- Job: roof and nose of a hand-sized folding quadcopter; upper bearing of its four arms.
- Datum: x from the midplane, y toward the tail, z from the floor (mm).
- Base shell: its 0.9 deck lies inside the rim, 0.3 clear, with its underside at z 13.7. Its lugs enter the fork slots from below, 0.15 clear. Its battery channel, 17.2 wide with its top at z 16.9, runs out through the tail. Screws 1.4 x 5 come up from z 20, through floors ending at z 20.9, at (±9.8, -25.4) and (±10.9, 28.7).
- Arm axes, vertical: (±24.1, -27.4), (±20.8, 27.4). Roots are 7 wide with tops at z 20.2. A hollow 5.6 journal rises to z 22.3, with a stop key 1.4 high reaching radius 4. Arms turn 117°, from open to along the waist.
- Two 0.6 leads leave each journal inward.
- Circuit board: top at z 21.6, switch to z 25.9 at (0, 10.5), under a 5.9 key. The key's springy tail ends in a 3.8 eye, bored 1.56, which hangs from the roof at (0, 23) with its top at z 27.9.
- Barometer: on the board at (8.6, 10), on the craft's left, under a foam pad 6 x 6 x 5 that is stuck to the roof and squeezed 0.3.
- Lamp panel: 31.6 wide, 2.4 thick, in the nose at z 19.5.
- Loads: 30 N on the roof; 5 N sideways, 19 from a hinge.
- 300,000 a year.

The shell must be light, yet hold four bearings in line. I mould it in ABS with a 0.9 mm wall and a vaulted roof, which carries a hand's push better than a flat one.

Each fork is part of the shell. Its slot ends at z 20.3, 0.1 mm above the arm. A 5.8 mm socket takes the journal, and a groove beside it ends where the open arm must stop: 5 x 19 / 3.45 = 28 N on about 1.1 x 1.3 mm, or 19 MPa. A post on the open side stops the folded arm.

The leads need a way over the journal, up to z 23.3. A raised pad brings the lug to z 24.2, so 0.9 mm still covers them.

Four bosses hang from the roof to z 20.9, and the screws reach 4.1 mm into them. The core forms the inside and the fork slots. Only the lamp panel's pocket needs a slide, from the front.

CAD program (build123d, mm):

```python
"""Upper shell."""

import functools
import math
from bisect import bisect
from build123d import *

WALL = 0.9  # of the two shells
DRAFT = 1.0
FIT = 0.15
SEAM = 13.7  # rim of the upper shell, underside of the deck and the forks
NOSE_Y, NOSE_R, NOSE_ROUND = -44.5, 42, 0.45
TAIL_Y = 36
BROW_RUN = 5.5  # width over which a brow rises from the hood
HULL = [
    (-45.5, 15.8, 19.3, 19.6, 21.1, 3.1, 1.9, 5.0, 16.9, 0),
    (-41.5, 16.8, 19.2, 19.6, 22.9, 2.9, 1.6, 5.3, 15.6, 0),
    (-38.0, 17.4, 19.0, 19.9, 24.2, 2.7, 1.5, 6.3, 13.6, 0),
    (-34.0, 18.0, 18.6, 20.5, 25.4, 2.5, 1.5, 8.0, 12.2, 0),
    (-30.0, 18.3, 17.5, 21.2, 26.4, 2.4, 1.2, 10.0, 11.0, 0),
    (-24.0, 18.7, 14.5, 22.2, 27.6, 2.3, 0.5, 12.0, 9.0, 0),
    (-17.0, 19.1, 13.0, 23.0, 28.5, 2.1, 0, 12.0, 8.0, 0),
    (-13.0, 18.3, 13.0, 23.7, 28.9, 2.1, 0, 12.0, 8.0, 0),
    (-8.0, 16.0, 13.0, 24.7, 29.3, 2.2, 0, 12.0, 8.0, 0),
    (-4.0, 15.1, 13.0, 24.9, 29.5, 2.2, 0, 12.0, 8.0, 0),
    (8.0, 15.0, 13.0, 24.9, 29.7, 2.2, 0, 12.0, 8.0, 0),
    (20.0, 15.0, 13.0, 24.5, 29.4, 2.2, 0, 12.0, 8.0, 0),
    (29.0, 15.0, 13.0, 23.8, 28.8, 2.2, 0, 12.0, 8.0, 1),
    (33.0, 14.2, 13.0, 23.2, 28.2, 2.2, 0, 12.0, 8.0, 2),
    (35.2, 12.5, 13.0, 22.4, 27.1, 2.3, 0, 12.0, 8.0, 3),
    (TAIL_Y, 10.5, 13.0, 21.5, 25.2, 2.4, 0, 12.0, 8.0, 3),
]
CHIN_OPENING = [(-41.3, 11.5, 2), (-38, 12.6, 2), (-34, 15.0, 1.2), (-30, 16.6, 0.5), (-24, 17.7, 0)]  # y, half width of the room over the chin, lift of its knee
PANEL_H = 0.5
PANEL_FRONT, PANEL_FADE, PANEL_REAR = -13.5, 17, 29
PANEL_SIDE = [(10.3, PANEL_FRONT - 0.6), (9.2, -4), (8.6, 9), (8.6, PANEL_REAR)]
PANEL_NOTCH = 0.9  # the front edge is hollow by this much
PANEL_CORED = 20.4  # up to this y the roof's underside follows the panel
KEY_Y = 10.5
KEY_D = 5.9
KEY_SLOT = 0.5
KEY_NECK = 3.1
KEY_NECK_Y = 15.6
KEY_TAIL_TOP, KEY_EYE_Y, KEY_EYE_D, KEY_PIN_D = 27.9, 23, 3.8, 1.5
EYE_X, EYE_Z, EYE_W, EYE_H = 11, 19.5, 9.6, 5.6
BAR_Z, BAR_H = 19.2, 2.7
VISOR_T, VISOR_SET = 2.4, 0.2  # thickness, and how far it lies behind the rim
VISOR_LEDGE_X = 14.9  # the visor's ends seat outside this
FRONT_HINGE, REAR_HINGE = (24.1, -27.4), (20.8, 27.4)
SWEEP = 27  # an open arm, from square
FOLD = 90 + SWEEP  # folded, an arm lies along the waist
LUG_R, LUG_ROOT = 5.2, 12
LUG_TOP = 23.5
SLOT_TOP = 20.3
PAD_R, PAD_H = 2.9, 0.7
POST_T, POST_R = 1.2, 0.7  # the post on the open side, which stops the folded arm, and its blend into the upper lug
WALL_END = 2.8  # where the closed side's wall ends
WIRE_WAY_W, WIRE_WAY_TOP = 3.0, 23.3
JOURNAL_D = 5.6
JOURNAL_H = 2.1
PIVOT_BORE = 3.8
PIVOT_PLAY = 0.2
STOP_R, STOP_H, STOP_ANGLE = 4, 1.4, 28  # a key on the journal runs in a groove of the upper lug, whose solid end stops the open arm
ARM_W = 7
HEIGHT = 35
KEEL_W = 29
BAY_W, BAY_TOP = 15.4, 16  # the channel that the pack's rails run in
PILOT_D = 1.1
BOSS_D = 3.2
SCREW_SEAT, PILOT_L = 20, 4.9
SHELL_SCREWS = [(side * x, y) for x, y in ((9.8, -25.4), (10.9, 28.7)) for side in (1, -1)]
BOARD_T = 0.8
BOARD_Z = 20.8
BOARD_TOP = BOARD_Z + BOARD_T
BAROMETER = (8.6, 10)
FOAM_W = 6
FOAM_T = 5
FOAM_SEAT = BOARD_TOP + FOAM_T - 0.3  # the open-cell foam is stuck to a ring under the roof; its bare face lies on the barometer's port
UP = (Align.CENTER, Align.CENTER, Align.MIN)
DOWN = (Align.CENTER, Align.CENTER, Align.MAX)
SQUARE = Rotation(0, 0, -SWEEP)  # in a fork: X runs straight out from the body, and -Y toward the waist


def tan(degrees):
    return math.tan(math.radians(degrees))


def level(z):
    return Plane.XY.offset(z)


def station(y):
    """The plane across the craft at y; its own x and y are X and Z, and its normal points forward."""
    return Plane.XZ.offset(-y)


def eased(rows, count):
    """Rows at even steps, on curves that pass through the given ones and never overshoot them."""
    steps = [math.hypot(b[0] - a[0], b[1] - a[1]) for a, b in zip(rows, rows[1:])]
    rates = [[(v - u) / h for u, v in zip(a, b)] for a, b, h in zip(rows, rows[1:], steps)]
    slopes = [rates[0], *([2 * p * q / (p + q) if p * q > 0 else 0 for p, q in zip(a, b)] for a, b in zip(rates, rates[1:])), rates[-1]]
    out = []
    for i in range(count):
        s, k = i * sum(steps) / (count - 1), 0
        while k < len(steps) - 1 and s > steps[k]:
            s, k = s - steps[k], k + 1
        t, h = s / steps[k], steps[k]
        out.append([(1 + 2 * t) * (1 - t) ** 2 * a + t * (1 - t) ** 2 * h * p + t * t * (3 - 2 * t) * b + t * t * (t - 1) * h * q
                    for a, b, p, q in zip(rows[k], rows[k + 1], slopes[k], slopes[k + 1])])
    return out


def between(rows, y):
    """The row at y, on the straight line between its neighbours."""
    k = min(max(bisect([r[0] for r in rows], y), 1), len(rows) - 1)
    t = (y - rows[k - 1][0]) / (rows[k][0] - rows[k - 1][0])
    return [a + (b - a) * t for a, b in zip(rows[k - 1], rows[k])]


def hull_section(y, half, widest, knee, top, full, brow, brow_x, chin, rake):
    """Drafted sides, a vaulted roof with a brow over each eye, and a chin."""
    def at(x, z):
        return Vector(x, y - tan(rake) * (z - SEAM), z)

    def vault(width, base, rise, swell, power, stations):
        points = []
        for c in stations:
            s = (1 - c ** power) ** (1 / power)
            t = min(max((c * width - brow_x) / BROW_RUN, 0), 1)
            points.append((c * (width - tan(DRAFT) * abs(rise) * s), base + s * (rise + swell * t * t * (3 - 2 * t))))
        points = [at(x, z) for x, z in points] + [at(-x, z) for x, z in points[-2::-1]]
        lift = (points[1] - points[0]).length * 1.2
        way = (at(0, math.copysign(1, rise)) - at(0, 0)) * lift
        lean = Vector(-tan(DRAFT) * lift, 0, 0)
        return Edge.make_spline(points, [way + lean, lean - way], parameters=list(range(len(points))), scale=False)

    shoulder = half - tan(DRAFT) * (knee - widest)
    roof = vault(shoulder, knee, top - knee, brow, full, (1, 0.985, 0.945, 0.88, 0.79, 0.69, 0.58, 0.47, 0.36, 0.25, 0.13, 0))
    under = vault(half, widest, chin - widest, -brow / 2, 2.8, (1, 0.98, 0.92, 0.81, 0.65, 0.46, 0.24, 0))
    return Wire([Edge.make_line(at(half, widest), at(shoulder, knee)), roof, Edge.make_line(at(-shoulder, knee), at(-half, widest)), under])


def room_rows(wall):
    """The hull's rows less a wall, with sides that run straight down past the seam."""
    fine, rows = eased(HULL, 80), []
    for y in [CHIN_OPENING[0][0], *(r[0] for r in HULL[2:])]:
        y, half, widest, knee, top, full, brow, brow_x, chin, rake = between(fine, y)
        ahead, behind = between(fine, y - 0.5), between(fine, y + 0.5)
        flare, climb = math.atan(behind[1] - ahead[1]), math.atan(behind[4] - ahead[4])
        inner = half - wall * math.cos(flare)
        if y <= CHIN_OPENING[-1][0]:
            _, opening, lift = between(CHIN_OPENING, y)
            inner, knee = opening + WALL - wall, knee + lift
            if not rows:
                y, rake = y - WALL + wall, -DRAFT
        else:
            y += wall * math.sin(flare) if y < TAIL_Y else -wall
        rows.append((y, inner, SEAM - 1, knee - wall / 4, top - wall * (1 + abs(climb) / 8), full, brow, brow_x, SEAM - 5, rake))
    return rows


@functools.cache
def hull(wall=0):
    """The body's outer shape, or the room that a wall leaves in it."""
    return Solid.make_loft([hull_section(*row) for row in eased(room_rows(wall) if wall else HULL, 34)])


def nose_drum(setback):
    """The nose's front is a part of this upright drum."""
    with BuildPart() as drum:
        with Locations((0, NOSE_Y + NOSE_R, 0)):
            Cylinder(NOSE_R - setback, HEIGHT, rotation=(0, 0, 90), align=UP)
    return drum.part


def visor_outline(y, grow=0):
    with BuildSketch(station(y)) as outline:
        with Locations((EYE_X, EYE_Z), (-EYE_X, EYE_Z)):
            Ellipse(EYE_W / 2 + grow, EYE_H / 2 + grow)
        with Locations((0, BAR_Z)):
            Rectangle(2 * EYE_X, BAR_H + 2 * grow)
        fillet([v for v in outline.vertices() if abs(v.X) < EYE_X], 4 - grow)
    return outline.sketch


def at_forks(shape):
    """A shape drawn about the rear left hinge, at all four forks."""
    turned = shape.rotate(Axis.Z, SWEEP)
    left = [turned.moved(Location(REAR_HINGE)), turned.mirror(Plane.XZ).moved(Location(FRONT_HINGE))]
    return left + [s.mirror(Plane.YZ) for s in left]


def lug_outline(z, radius):
    with BuildSketch(level(z)) as outline:
        Circle(radius)
        Rectangle(LUG_ROOT, 2 * radius, align=(Align.MAX, Align.CENTER))
    return outline.sketch


def sector(z, radius, start, end):
    with BuildSketch(level(z)) as wedge:
        with BuildLine():
            arc = CenterArc((0, 0), radius, start, end - start)
            Polyline(arc @ 1, (0, 0), arc @ 0)
        make_face()
    return wedge.sketch


def fork_opening(z, inset=0):
    """What lies between the closed side's wall and the post, seen from above."""
    side, back, post, far = ARM_W / 2 + 0.1 - inset, LUG_R - WALL - inset, POST_T - LUG_R + inset, LUG_ROOT + 1
    with BuildSketch(level(z)) as opening:
        Polygon((-far, post), (far, post), (far, far), (WALL_END + inset, far), (WALL_END + inset, side), (1, side), (-0.5, back), (-far, back), align=None)
        with Locations(SQUARE * Location((-side, 0))):
            Rectangle(far, far, align=(Align.MIN, Align.MAX))
    return opening.sketch


def fork_block():
    with BuildPart() as block:
        extrude(lug_outline(SEAM, LUG_R + 0.1), amount=LUG_TOP - SEAM, taper=DRAFT)
        fillet([e for e in block.edges().group_by(Axis.Z)[-1] if e.center().X > 1 - LUG_ROOT], 1)
        extrude(lug_outline(LUG_TOP - 0.5, PAD_R), amount=PAD_H + 0.5)
        fillet([e for e in block.edges().group_by(Axis.Z)[-1] if e.center().X > 1 - LUG_ROOT], 0.55)
    return block.part


def fork_slot():
    """The room for the arm's root, the socket for its journal, the groove for its key and the way for its leads."""
    socket_r, post = (JOURNAL_D + PIVOT_PLAY) / 2, -ARM_W / 2 - 0.1
    with BuildPart() as slot:
        extrude(fork_opening(SEAM - 1), amount=SLOT_TOP - SEAM + 1, taper=DRAFT / 2)
        extrude(lug_outline(SEAM - 1, LUG_R + 1), amount=LUG_TOP, mode=Mode.INTERSECT)
        with BuildSketch(Plane(SQUARE * Plane.XZ.offset(LUG_R + 1.1).location)):
            with Locations((post, SLOT_TOP)):
                Rectangle(POST_R, POST_R, align=(Align.MIN, Align.MAX))
            with Locations((post + POST_R, SLOT_TOP - POST_R)):
                Circle(POST_R, mode=Mode.SUBTRACT)
        extrude(amount=LUG_R, mode=Mode.SUBTRACT)
        with Locations((0, 0, SLOT_TOP)):
            Cylinder(socket_r, JOURNAL_H, align=UP)
            Cone(socket_r + 0.25, socket_r, 0.25, align=UP)
            Cylinder(PIVOT_BORE / 2, WIRE_WAY_TOP - SLOT_TOP, align=UP)
        extrude(sector(SLOT_TOP, STOP_R + 0.1, -FOLD - STOP_ANGLE / 2 - 1, STOP_ANGLE / 2 + 0.3), amount=STOP_H)
        extrude(lug_outline(SLOT_TOP, WIRE_WAY_W / 2), amount=WIRE_WAY_TOP - SLOT_TOP)
        with BuildSketch(Plane.YZ.offset(-LUG_ROOT)) as hollow:
            with Locations((0, SLOT_TOP)):
                Rectangle(2 * (LUG_R - POST_T - 0.1), LUG_TOP - WALL - SLOT_TOP, align=(Align.CENTER, Align.MIN))
            fillet(hollow.vertices().group_by(Axis.Y)[-1], 1.5)
        extrude(amount=LUG_ROOT - socket_r - WALL)
    return slot.part


def panel_outline(inset=0):
    edge = [(x - inset, y + inset) for x, y in PANEL_SIDE]
    with BuildSketch() as outline:
        with BuildLine():
            side = Spline(edge)
            other = Spline([(-x, y) for x, y in edge])
            SagittaArc(other @ 0, side @ 0, PANEL_NOTCH)
            Line(side @ 1, other @ 1)
        make_face()
        fillet(outline.vertices(), 1.8)
    return outline.sketch


def panel_room():
    """Keeps the wall even under the panel."""
    with BuildPart() as room:
        with BuildSketch(level(26)):
            add(panel_outline(WALL + 0.4))
            with Locations((0, PANEL_CORED)):
                Rectangle(KEEL_W, KEEL_W, align=(Align.CENTER, Align.MIN), mode=Mode.SUBTRACT)
        extrude(amount=4)
        add(hull(WALL).moved(Location((0, 0, PANEL_H))), mode=Mode.INTERSECT)
    return room.part


def top_panel():
    """The raised panel on the roof, which runs out toward the tail."""
    fine, rows = eased(HULL, 80), []
    for k in range(12):
        row = between(fine, PANEL_FRONT - 2 + k * (PANEL_REAR - PANEL_FRONT + 3) / 11)
        row[4] += PANEL_H * (1.1 - 0.8 * (max(row[0] - PANEL_FADE, 0) / (PANEL_REAR - PANEL_FADE)) ** 1.5)
        rows.append(row)
    with BuildPart() as panel:
        with BuildSketch(level(26)):
            add(panel_outline())
        with BuildSketch(level(31)):
            add(panel_outline().transform_geometry(Matrix([[0.94, 0, 0, 0], [0, 0.97, 0, 0.2], [0, 0, 1, 0]])))
        loft()
        add(Solid.make_loft([hull_section(*row) for row in rows]), mode=Mode.INTERSECT)
    return panel.part


def key_outline(z, grow=0, end=0):
    with BuildSketch(level(z)) as outline:
        with Locations((0, KEY_Y)):
            Circle(KEY_D / 2 + grow)
            Rectangle(KEY_NECK + 2 * grow, KEY_NECK_Y - KEY_Y + end, align=(Align.CENTER, Align.MIN))
    return outline.sketch


def visor_pocket():
    """Open to the room behind, but for a ledge at each end."""
    with BuildPart() as ends:
        with BuildSketch():
            with Locations((0, NOSE_Y)):
                Trapezoid(2 * VISOR_LEDGE_X + 0.3, 15, 89, align=(Align.CENTER, Align.MIN))
        extrude(amount=HEIGHT)
        ledges = nose_drum(VISOR_SET + VISOR_T) - ends.part
    with BuildPart() as pocket:
        loft([visor_outline(NOSE_Y - 0.5, 0.14), visor_outline(NOSE_Y + 13, -0.02)])
        add(ledges, mode=Mode.SUBTRACT)
    return pocket.part


def tail_notch():
    """Lets the battery bay through the tail."""
    with BuildPart() as notch:
        with BuildSketch(level(SEAM - 1)):
            with Locations((0, TAIL_Y)):
                Rectangle(BAY_W + 2 * WALL + 2 * FIT + 0.1, 4)
        extrude(amount=BAY_TOP + WALL + 1.1 - SEAM, taper=DRAFT * 0.6)
    return notch.part


@functools.cache
def make_upper_shell():
    with BuildPart() as room:
        add([hull(WALL), panel_room()])
        for x, y in SHELL_SCREWS:
            with Locations((x, y, SCREW_SEAT + WALL)):
                Cone(BOSS_D / 2 - 0.1, BOSS_D / 2 - 0.1 + 10 * tan(DRAFT * 0.7), 10, align=UP, mode=Mode.SUBTRACT)
        with Locations((0, KEY_EYE_Y, KEY_TAIL_TOP)):  # seat and pin for the key's eye
            Cylinder(KEY_EYE_D / 2, 2, align=UP, mode=Mode.SUBTRACT)
            Cone(KEY_PIN_D / 2 - 0.2, KEY_PIN_D / 2, 1.6, align=DOWN, mode=Mode.SUBTRACT)
        with BuildSketch(level(FOAM_SEAT)):  # seat of the sensor foam
            with Locations(BAROMETER):
                Circle(FOAM_W / 2 - 0.4)
                Circle(FOAM_W / 2 - 0.4 - WALL, mode=Mode.SUBTRACT)
        extrude(amount=3.4, mode=Mode.SUBTRACT)
    with BuildPart() as shell:
        add(hull())
        add(nose_drum(0), mode=Mode.INTERSECT)
        fillet(shell.faces().filter_by(GeomType.CYLINDER).edges(), NOSE_ROUND)
        with Locations((0, 0, SEAM)):
            Box(60, 100, SEAM, align=DOWN, mode=Mode.SUBTRACT)
        add(top_panel())
        add(at_forks(fork_block()))
        add(room.part, mode=Mode.SUBTRACT)
        add(at_forks(fork_slot()), mode=Mode.SUBTRACT)
        add(visor_pocket(), mode=Mode.SUBTRACT)
        extrude(key_outline(KEY_TAIL_TOP, KEY_SLOT, 0.1), amount=4, mode=Mode.SUBTRACT)
        add(tail_notch(), mode=Mode.SUBTRACT)
        with Locations(*[(x, y, SCREW_SEAT + WALL) for x, y in SHELL_SCREWS]):
            Cone(PILOT_D / 2 + 0.02, PILOT_D / 2 + 0.02 - PILOT_L * tan(DRAFT * 0.55), PILOT_L, align=UP, mode=Mode.SUBTRACT)
            Cone(PILOT_D / 2 + 0.25, PILOT_D / 2, 0.3, align=UP, mode=Mode.SUBTRACT)
    return shell.part


result = make_upper_shell()
```
